A welding robot carries its wire feeder behind the elbow. This part holds the feeder on an upright steel support plate that is already fixed to the arm.

All positions are from the middle threaded hole in the plate's face: x forward along the arm, y from that face into the plate, z up.

- Support plate: 8 mm thick, lying behind its face from y = 0 to 8, top edge at z = 28. Three M6 through threads at (x, z) = (0, 0), (-26, 12) and (26, 12).
- Feeder: flat foot at z = 56, covering x = -7.5 to 83.5 and y = 10.5 to 71.5. Four M6 threads open downward at x = 3 and 73, y = 19 and 63.
- Feeder mass 3.6 kg, centred about 70 mm above its foot.
- Load: 5 g in an emergency stop, so 180 N in any direction.
- Weld fume, spatter and dust; no cover.
- The feeder comes off with its carrier for service.
- 300 a year.

The two mounting faces stand at right angles, so one angle of 4 mm mild steel joins them with a single bend. Laser cutting and one brake stroke make it without a weld or special tooling.

The web lies on the outer face of the support plate, where its three screws can be reached. The shelf runs 174 mm along the arm and 81 mm across, so the whole foot rests on it. All seven screw holes are 6.6 mm.

The worst load is sideways. At the upper screw line the lever is 70 + 44 = 114 mm, giving 180 × 0.114 = 20.5 N m. The web is 141 mm long there, less two holes: 20,500 / (128 × 4² / 6) = 60 MPa nominal, about a quarter of yield.

The lower edge tapers toward the screws, since the ends carry little. The inside bend radius is 4 mm. A 14 mm square window in the web stays 8 mm clear of the bend. Tumbling breaks the cut edges, and paint protects the steel.

The model, in OpenSCAD:

```openscad
// Feeder shelf. The middle threaded hole in the plate's face, from which the brief measures, lies at (-163, -35, 84) here; the axes point the same ways.

$fn = 96;
eps = 1;

M6_CLEARANCE = 6.6;

SHELF_Z = 140;
SHELF_X = [-232, -58];
SHELF_Y = [-39, 42];
SHELF_THICK = 4;
SHELF_SCREWS = [[-189, 96], [-163, 84], [-137, 96]];
SHELF_WINDOW = [-102, -88, 110, 124];
WINDOW_R = 2;
FEEDER_SCREWS = [for (x = [-160, -90], y = [-16, 28]) [x, y]];

SHELF_BEND_R = 4;
SHELF_WEB = [[SHELF_X[0], 104], [-205, 76], [-124, 76], [SHELF_X[1], 108]];  // its lower edge
WEB_R = 4;

x0 = SHELF_X[0];
x1 = SHELF_X[1];
y0 = SHELF_Y[0];
y1 = SHELF_Y[1];
outer = SHELF_BEND_R + SHELF_THICK;

function arc(centre, r, from, to, steps = 24) =
    [for (i = [0:steps]) let (a = from + (to - from) * i / steps) centre + r * [cos(a), sin(a)]];

module round_corners(r) {
    offset(r = r) offset(delta = -r) children();
}

// Extrudes an XZ outline from y = low to y = high
module along_y(low, high) {
    translate([0, high, 0])
        rotate([90, 0, 0])
            linear_extrude(high - low)
                children();
}

// Section of the bent sheet, in YZ
module angle_profile() {
    bend = [y0 + outer, SHELF_Z - outer];
    polygon(concat(
        [[y0, 60], [y0 + SHELF_THICK, 60]],
        arc(bend, SHELF_BEND_R, 180, 90),
        [[y1, SHELF_Z - SHELF_THICK], [y1, SHELF_Z]],
        arc(bend, outer, 90, 180)
    ));
}

// Front view of the shelf, in XZ; its top corners lie above the sheet
module web_profile() {
    round_corners(WEB_R)
        polygon(concat(SHELF_WEB, [[x1, SHELF_Z + 5], [x0, SHELF_Z + 5]]));
}

module shelf() {
    difference() {
        intersection() {
            translate([x0 - eps, 0, 0])
                rotate([90, 0, 90])
                    linear_extrude(x1 - x0 + 2 * eps)
                        angle_profile();
            along_y(y0 - 5, y1 + 5) web_profile();
        }

        along_y(y0 - eps, y0 + SHELF_THICK + eps) {
            for (at = SHELF_SCREWS)
                translate(at) circle(d = M6_CLEARANCE);
            round_corners(WINDOW_R)
                translate([SHELF_WINDOW[0], SHELF_WINDOW[2]])
                    square([SHELF_WINDOW[1] - SHELF_WINDOW[0], SHELF_WINDOW[3] - SHELF_WINDOW[2]]);
        }

        for (at = FEEDER_SCREWS)
            translate([at[0], at[1], SHELF_Z - SHELF_THICK - eps])
                cylinder(d = M6_CLEARANCE, h = SHELF_THICK + 2 * eps);
    }
}

shelf();
```
